- Job: a post on top of a robot's elbow, to which the user ties a torch lead so that it hangs clear of the arm.
- Datum: top face of the 4 mm sheet plate that it stands on.
- The plate has a 13.5 mm hole. Under it lies a steel block, 20 mm thick, with an M12 thread right through.
- The lead should be held about 200 mm above the plate.
- Side pull at the top: up to 100 N as the arm moves.
- Nothing limits its height or width.
- Dusty hall, 800 a year.

A 100 N pull at 220 mm gives 22 N m at the foot, and the post must not rock on thin sheet. It is therefore a 28 mm bar with a flat shoulder. Tipping over the shoulder's edge, 14 mm from the middle, pulls the stud with 22 / 0.014 = 1.6 kN. That is 22 MPa at its thinnest place, on top of the tightening.

Bright S235 bar is already at size and smooth enough for a lead, so only the end is turned and threaded, and one hole drilled across. The M12 stud is 21 mm long: 4 mm pass the plate and 17 mm stand in the block. A relief, 9.6 mm across and 3 long, lies within the plate's thickness, so the shoulder seats fully. The top edge has a 1 mm chamfer to spare the lead. The post is blackened.

On a smooth bar only friction would keep the tie from sliding down, or off the top when the elbow tips. Nor would a plain round bar give a tool any hold to tighten the stud. A 10 mm hole therefore runs right across the post, 200 mm above the plate: the tie goes through it, and before that an 8 mm bar to tighten the post while the block is held. Both mouths are countersunk to spare the tie, deep enough to take 1 mm off their sides, where the round bar leaves the sharpest edge. A 100 N pull at the top, 20 mm higher, bends the post there with only 2 N m, so the hole does not weaken it noticeably.

The model, in CadQuery:

```python
"""Lead mast."""

import cadquery as cq

MAST_H = 220
MAST_STUD = 21
MAST_EYE, MAST_EYE_Z = 10, 200  # the hole for the tie: across, and above the plate
EYE_SINK, EYE_END = 11.6, 15  # from the post's middle: where the countersinks start, and a level clear of the bar

outside = [(5, -MAST_STUD), (6, 1 - MAST_STUD), (6, -3), (4.8, -3), (4.8, 0), (14, 0), (14, MAST_H - 1), (13, MAST_H)]
mast = (
    cq.Workplane("XZ")
    .polyline([(0, -MAST_STUD), *outside, (0, MAST_H)])
    .close()
    .revolve(360, (0, 0), (0, 1))
)

eye = [(MAST_EYE / 2, EYE_SINK), (MAST_EYE / 2 + EYE_END - EYE_SINK, EYE_END), (0, EYE_END)]  # half of it
eye_cutter = (
    cq.Workplane("XY", origin=(0, 0, MAST_EYE_Z))
    .polyline([*((r, -y) for r, y in eye[::-1]), *eye])
    .close()
    .revolve(360, (0, 0), (0, 1))
)

result = mast.cut(eye_cutter)
```
